People push and steer a scrubbing robot by a bar that stands up behind it and folds 135° forward over its head when not in use. Its two ends go into sockets of 24 mm bore, centred 218 mm either side of the middle, which start 62 mm from the pivot axis, end 24.5 mm from it, and point 31° above level to the rear when the bar is up; an M4 screw crosses each at 52 mm. The axis is 546 mm above the floor, hands want the grip at 750 to 1,000 mm, the head is 405 mm wide and reaches 336 mm ahead of the axis and 84 mm above it, the grip must bear 250 N pressed down, wet hands and detergent are usual, and 1,000 are needed a year.

A single bent tube has no joints to loosen. I use polished stainless 304, 23.8 mm across with a 1.2 mm wall, which fits the sockets and the hand.

Each leg leaves its socket at 31° and bends up to 66° at 190 mm from the axis. The grip then stands 852 mm above the floor and 256 mm behind the axis. Folded, it lies 397 mm ahead of the axis, clear of the head's front, and the legs pass the head's sides with about 3.5 mm to spare.

With 250 N on the grip, each leg carries 125 N at 202 mm from the socket's mouth. That is 25 N m, or 55 MPa, about a quarter of the steel's yield strength.

All four bends share a 100 mm radius, so one bending tool makes them. The 4.2 mm cross holes are drilled afterwards in a jig, which lines them up with the sockets.

CAD program (build123d, mm):

```python
"""Handle."""

from math import cos, radians, sin, tan
from build123d import *

X = Vector(1, 0, 0)
Z = Vector(0, 0, 1)
FAR = 900  # beyond everything, for cuts that run right through
HANDLE_X = 218
HANDLE_D = 23.812
HANDLE_WALL = 1.2
HANDLE_R = 100
LEG_1 = 190
LEG_1_ANGLE = 31
LEG_2 = 228
LEG_2_ANGLE = 66
TUBE_START = 24.5
CROSS_SCREW_R = 52


def polar(r, angle):
    return r * cos(radians(angle)), r * sin(radians(angle))


def cut(*tools):
    add(list(tools), mode=Mode.SUBTRACT)


def pin(d, z0, z1, x=0, y=0, draft=0, on=Plane.XY):
    """A round boss or hole from z0 to z1 over a plane."""
    foot, length = Plane((x, y, z0), X, Z if z1 > z0 else -Z), abs(z1 - z0)
    return on * (Solid.make_cone(d / 2, d / 2 - length * tan(radians(draft)), length, foot) if draft else Solid.make_cylinder(d / 2, length, foot))


def pins(d, z0, z1, points, draft=0, on=Plane.XY):
    return [pin(d, z0, z1, x, y, draft, on) for x, y in points]


def drill(d, points, z0=-FAR, z1=FAR, on=Plane.XY):
    cut(*pins(d, z0, z1, points, on=on))


def bent_tube(d, wall, radius, *corners):
    with BuildPart() as bent:
        with BuildLine() as path:
            FilletPolyline(*corners, radius=radius)
        with BuildSketch(Plane(corners[0], z_dir=Vector(corners[1]) - Vector(corners[0]))):
            Circle(d / 2)
            Circle(d / 2 - wall, mode=Mode.SUBTRACT)
        sweep(path=path.wire())
    return bent.part


SIDE = Plane.YZ


def handle_corners():
    first, second = Vector(0, *polar(1, 180 - LEG_1_ANGLE)), Vector(0, *polar(1, 180 - LEG_2_ANGLE))
    leg = [first * TUBE_START, first * LEG_1, first * LEG_1 + second * LEG_2]
    return [p + X * HANDLE_X for p in leg] + [p - X * HANDLE_X for p in leg[::-1]]


with BuildPart() as handle:
    add(bent_tube(HANDLE_D, HANDLE_WALL, HANDLE_R, *handle_corners()))
    drill(4.2, [polar(CROSS_SCREW_R, 180 - LEG_1_ANGLE)], on=SIDE)

result = handle.part
```
